- One of two pivots for the pull-out handle of a small plug-in module: 400,000 a year.
- Datum: the side face of the module's zinc nose.
- Hole in that face: Ø1.0 mm, 1.9 deep, blind, with 0.6 of zinc round it, but 0.5 toward the nose's front end.
- Handle leg: 0.4 thick, Ø1.1 eye, nominally 0.15 off the face; it swings 90° and must turn freely.
- Loads across its axis: the whole 12.5 N pull on one pin; at worst, the same 12.5 N pressing the open handle's bar against its stop. The bar is 9.3 from the pivots and the stop 1.5, on opposite sides, so 12.5 × (9.3/1.5 + 1) = 90 N, 45 on each pin.
- The next module leaves 0.97 outside the face.
- No access from inside the nose.

With a blind hole and no access behind, the pin has to hold itself from outside. It is a press-fit headed pin in 304 stainless, cold headed from wire, which suits this count and wastes no metal.

The shank goes to the hole's floor, 1.9 deep, so the floor sets the head's position. A rolled knurl measures 1.06 over its crests; only these bite, which spares the 0.5 to 0.6 of zinc round the hole. A 0.15 chamfer starts it straight.

The Ø1.0 journal is 0.65 long: gap and leg take 0.55, leaving 0.10 of end play. The head is Ø1.4 and only 0.15 thick, so the pin ends 0.80 outside the face. It overlaps the eye by just 0.15 all round, the price of the narrow space.

With the leg against the head, 12.5 N acts 0.45 out: 5.6 N·mm/0.098 mm³ = 57 MPa. The 45 N from the open handle's stop gives 20 N·mm and 206 MPa, about where soft 304 yields, so the wire must be drawn to a yield of at least 400 MPa before it is headed.

The part in CadQuery (millimetres):

```python
"""Pivot pin. Along z, with the nose's side face at z = 0."""

import cadquery as cq

PIN_HEAD_D, PIN_HEAD_H, PIN_D, JOURNAL_L = 1.4, 0.15, 1.0, 0.65
KNURL_D, SHANK_L = 1.06, 1.9  # the shank over its knurl's crests; it is pressed down to the floor of its hole


pin = (
    cq.Workplane("XY")
    .circle(KNURL_D / 2)
    .extrude(-SHANK_L)
    .faces(">Z")
    .workplane()
    .circle(PIN_D / 2)
    .extrude(JOURNAL_L)
    .faces(">Z")
    .workplane()
    .circle(PIN_HEAD_D / 2)
    .extrude(PIN_HEAD_H)
    .faces(">Z")
    .edges()
    .fillet(0.1)
    .faces("<Z")
    .edges()
    .chamfer(0.15)
)

result = pin
```
